Inside the head of a hollow spine beam, something has to take the four M5 screws of a shoulder bracket, where no spanner can reach. The beam's inside is 37 mm wide and 17 deep, and open at the top. The screws stand 28 mm apart along the beam and 20 across, with their centre 22 mm from the open end. They pass through 5 mm of bracket and a 1.5 mm wall, and are 12 mm long. One shoulder strap alone may pull forward with 90 N, 65 mm to one side, which tries to lift the bracket's other edge. The product is a back-support exoskeleton, made 200 times a year.

A plate with four threads does the work of four loose nuts and can be slid in from the open end. I cut it by laser from 6 mm 6061 and tap it.

The screws have 12 − 5 − 1.5 = 5.5 mm left, so 6 mm of plate uses all of their thread. With one strap pulling, the bracket tips about the beam's edge: 90 × 45/30 = 135 N, shared by the two far screws, which is light for M5.

The plate is 35 mm wide, with 1 mm of play on each side so that the holes can be brought into line. At 42 mm long it leaves 7 mm beyond each outer screw, and its end stays 1 mm inside the beam. It is glued in place, so it can't drop when the screws are out. It also has two 4.1 mm holes on its middle line, which nothing uses here: they are for dowels in the like plates at the product's hips.

The model, in FreeCAD:

```python
"""Nut plate."""

import FreeCAD as App
import Part
from FreeCAD import Vector

TUBE_WIDE = 40
BEAM_WALL = 1.5
TUBE_SCREWS = [(x, y) for x in (-14, 14) for y in (-10, 10)]
TUBE_DOWELS, DOWEL_SLIP = [(0, -10), (0, 10)], 4.1  # unused in this beam; like plates at the product's hips take dowels here
NUT_PLATE = dict(long=42, play=1, thick=6)  # play: on each side, in its tube


def rod(d, low, high, at=((0, 0),)):
    """Cylinders from low to high over the plane."""
    return [Part.makeCylinder(d / 2, high - low, Vector(x, y, low)) for x, y in at]


def rounded(wide, high, corner, thick):
    box = Part.makeBox(wide, high, thick, Vector(-wide / 2, -high / 2, -thick))
    upright = [e for e in box.Edges if e.BoundBox.ZLength > thick / 2]
    return box.makeFillet(corner, upright)


wall = BEAM_WALL

plate = rounded(NUT_PLATE["long"], TUBE_WIDE - 2 * (wall + NUT_PLATE["play"]), 3, NUT_PLATE["thick"])
plate = plate.cut(rod(5, -7, 1, TUBE_SCREWS))
plate = plate.cut(rod(DOWEL_SLIP, -7, 1, TUBE_DOWELS))

result = plate
Part.show(result)
```
